A centrifuge's lid lies sunk in this cover, which also closes the case round the rotor bowl. Millimetres: x from the centre, y rearward, z from the bench.

- Lid: 244.6 wide, front edge y 16.2, underside z 217; opens rearward.
- Bowl: 206 outside, axis at y 175, passes through. Its flange is held down at z 205.
- Supports at z 205: M4 at x/y ±38/39 and ±100/298, M3 at ±108/30.
- Lid striker, 3 wide and 24 long fore and aft, drops through at 0/45 into the lock.
- Hinge bracket: 160 wide, behind y 311.5, web up to z 197.
- Side panels: outside x ±148, top edge rising from z 164 in front to 193.
- Front housing: seam slants from y 84, z 161 to y 15.5, z 225.
- The lid seal presses round the bowl with at most 40 N × 311/152 = 82 N.
- Spills must not run into the lock or down the rear, where the mains inlet sits.
- Ethanol wiping; 3,000 a year.

Spills land on the deck round the bowl, so deck, lid well and outer shoulders are one piece without joints. It is injection moulded in PC-ABS V0 with 3 mm walls.

The deck's top is at z 208. Its 206.8 mm hole leaves 0.4 mm round the bowl, and its underside clamps the bowl's flange. Six screws hold the deck, and the seal's 82 N presses it onto that flange.

The well is 246 mm wide at the deck, and its walls lean 0.6° for release. At the lid's lower edge that leaves about 0.8 mm on each side.

The lock opening is 8 × 40 mm, so the striker has 2.5 mm at each side and 8 mm at each end. A kerb 3 mm high rings it, and another runs along the deck's rear edge above the mains inlet. 

The rear wall is notched 164 mm wide for the hinge bracket. The notch's sides lean 4°, so the mould halves can close on them without scraping.

CAD program (FreeCAD, mm):

```python
"""Top cover."""

from math import radians, tan

import FreeCAD as App
import Part
from FreeCAD import Vector

SIDES = (-1, 1)
FAR = 400  # beyond every piece
WALL = 3
DRAFT = 0.6
INSIDE_R, SHUT_OFF = WALL / 2, 4  # between walls; lean of the faces on which a mould's halves meet
REAR_Y = 315
EDGE_R = 3
SEAM_Y, SEAM_Z, KNEE_Y, KNEE_Z = 84, 161, 15.5, 225
SHOULDERS = [(Vector(s * 152, SEAM_Y, SEAM_Z), Vector(s, -0.015, 0.09).normalize()) for s in SIDES]  # point, normal
SKIRT = [(SEAM_Y, SEAM_Z), (190, 180), (REAR_Y + 5, 190)]  # lower edge of the shoulder: y, z
DOME = [(10, 228, 229), (170, 254, 266.5), (330, 258, 267)]  # y, height at the side, height of the crown
DOME_X = [0, 25, 48, 58, 72, 82, 100, 125, 160]  # points of the dome's sections, to each side
BACK_Y = REAR_Y - WALL - 0.5
DECK_Z, WELL_X, KERB_H, KERB_T = 208, 123, 3, 2
UNDER_DECK = DECK_Z - WALL
DECK_FRONT, DECK_REAR, LEDGES = ([(s * x, y) for s in SIDES] for x, y in ((38, 39), (100, 298), (108, 30)))
AXIS_Y = 175
BOWL_R = 100.5
BOWL_T = 2.5
LID_Z = 217
EAR_X = 80
STRIKER_Y = 45
STRIKER_W = 24


def beyond(point, normal):
    """All that lies on the normal's side of a plane."""
    block = Part.makeBox(2 * FAR, 2 * FAR, FAR, Vector(-FAR, -FAR, 0))
    block.Placement = App.Placement(point, App.Rotation(Vector(0, 0, 1), normal))
    return block


def rectangle(half, front, rear, z):
    """A level outline from -half to half, front to rear."""
    corners = [(-half, front), (half, front), (half, rear), (-half, rear), (-half, front)]
    return Part.makePolygon([Vector(x, y, z) for x, y in corners])


def striker_slot(r, z):
    """A level slot around the striker, with ends of radius r."""
    front, rear = STRIKER_Y - (STRIKER_W + 8) / 2, STRIKER_Y + (STRIKER_W + 8) / 2
    a, b, c, d = Vector(r, front, z), Vector(r, rear, z), Vector(-r, rear, z), Vector(-r, front, z)
    return Part.Wire([
        Part.LineSegment(a, b).toShape(),
        Part.Arc(b, Vector(0, rear + r, z), c).toShape(),
        Part.LineSegment(c, d).toShape(),
        Part.Arc(d, Vector(0, front - r, z), a).toShape(),
    ])


def bore(points, d, depth):
    """Holes that reach depth to both sides of the deck's top, to be cut from a piece."""
    return [Part.makeCylinder(d / 2, 2 * depth, Vector(x, y, DECK_Z - depth)) for x, y in points]


def dome(t):
    """All that lies t under the top of the machine."""
    sections = []
    for y, side, crown in DOME:
        half = [(x, crown - (crown - side) * (x / 145) ** 2 - t) for x in DOME_X]
        points = [Vector(x, y, z) for x, z in [(-x, z) for x, z in half[:0:-1]] + half]
        top = Part.BSplineCurve()
        top.interpolate(points)
        rest = Part.makePolygon([points[-1], Vector(160, y, 100), Vector(-160, y, 100), points[0]])
        sections.append(Part.Wire([top.toShape()] + rest.Edges))
    return Part.makeLoft(sections, True)


def cover_body(t):
    body = dome(t)
    for point, normal in SHOULDERS:
        body = body.cut(beyond(point - normal * t, normal))
    body = body.cut(beyond(Vector(0, REAR_Y - t, UNDER_DECK), Vector(0, 1, tan(radians(DRAFT)))))
    body = body.cut(beyond(Vector(0, 0, SEAM_Z - 20), Vector(0, 0, -1))).Solids[0]  # well below the skirt
    if not t:
        edges = [e for e in body.Edges if e.CenterOfMass.y > 100 and e.CenterOfMass.z > 150]
        body = body.makeFillet(EDGE_R, edges)
    return body


def lid_well(t):
    """The well in which the lid lies, grown by t."""
    height = 80
    lean = height * tan(radians(DRAFT))
    half, front, rear, floor = WELL_X + t, KNEE_Y - t, KNEE_Y - t + FAR, DECK_Z - t
    well = Part.makeLoft([
        rectangle(half, front, rear, floor),
        rectangle(half + lean, front - lean, rear + lean, floor + height),
    ], True, True)
    return well.makeFillet(INSIDE_R + t, [e for e in well.Edges if e.CenterOfMass.z < floor + 1])


def under_skirt():
    """All that lies below the top cover's edge."""
    start, middle, end = [Vector(-FAR, y, z) for y, z in SKIRT]
    skirt = Part.Arc(start, middle, end).toShape()
    corners = [(FAR, SKIRT[2][1]), (FAR, 0), (-FAR, 0), (-FAR, KNEE_Z), (KNEE_Y, KNEE_Z)]
    rest = Part.makePolygon([end] + [Vector(-FAR, y, z) for y, z in corners] + [start])
    return Part.Face(Part.Wire([skirt] + rest.Edges)).extrude(Vector(2 * FAR, 0, 0))


def hinge_notch():
    half, top = EAR_X + 2, UNDER_DECK - 3
    foot = half + top * tan(radians(SHUT_OFF))
    corners = [(-foot, 0), (foot, 0), (half, top), (-half, top), (-foot, 0)]
    outline = Part.makePolygon([Vector(x, BACK_Y - 5, z) for x, z in corners])
    return Part.Face(outline).extrude(Vector(0, 100, 0))


hollow = cover_body(WALL).cut(lid_well(WALL).translated(Vector(0, -2 * KNEE_Y, 0))).Solids[0]
hollow = hollow.makeFillet(INSIDE_R, [
    e for e in hollow.Edges
    if e.Length > 40 and e.CenterOfMass.z > (150 if e.CenterOfMass.y > 300 else LID_Z)
])

tray = lid_well(WALL).common(cover_body(WALL / 2))

# keep spills out of the lock and off the mains inlet
lean = KERB_H * tan(radians(2))
slot_r = 4 + KERB_T
kerb_half, kerb_front, kerb_rear = WELL_X + WALL / 2, REAR_Y - 0.5 - KERB_T, REAR_Y - 0.5
kerbs = [
    Part.makeLoft([striker_slot(slot_r, DECK_Z), striker_slot(slot_r - lean, DECK_Z + KERB_H)], True, True),
    Part.makeLoft([
        rectangle(kerb_half, kerb_front, kerb_rear, DECK_Z),
        rectangle(kerb_half - lean, kerb_front + lean, kerb_rear - lean, DECK_Z + KERB_H),
    ], True, True),
]

cover = cover_body(0).cut([hollow, under_skirt(), hinge_notch()])
cover = cover.fuse(tray)
cover = cover.cut([lid_well(0), Part.makeBox(2 * FAR, KNEE_Y, FAR - KNEE_Z, Vector(-FAR, 0, KNEE_Z))])
cover = cover.fuse(kerbs).removeSplitter()
for points, d in ((DECK_FRONT + DECK_REAR, 4.5), (LEDGES, 3.4), ([(0, AXIS_Y)], 2 * (BOWL_R + BOWL_T) + 0.8)):
    cover = cover.cut(bore(points, d, WALL + 1))
slot_h = WALL + KERB_H
cover = cover.cut(Part.makeLoft([
    striker_slot(4, UNDER_DECK),
    striker_slot(4 + slot_h * tan(radians(1)), UNDER_DECK + slot_h),
], True, True))

result = cover.removeSplitter()
Part.show(result)
```
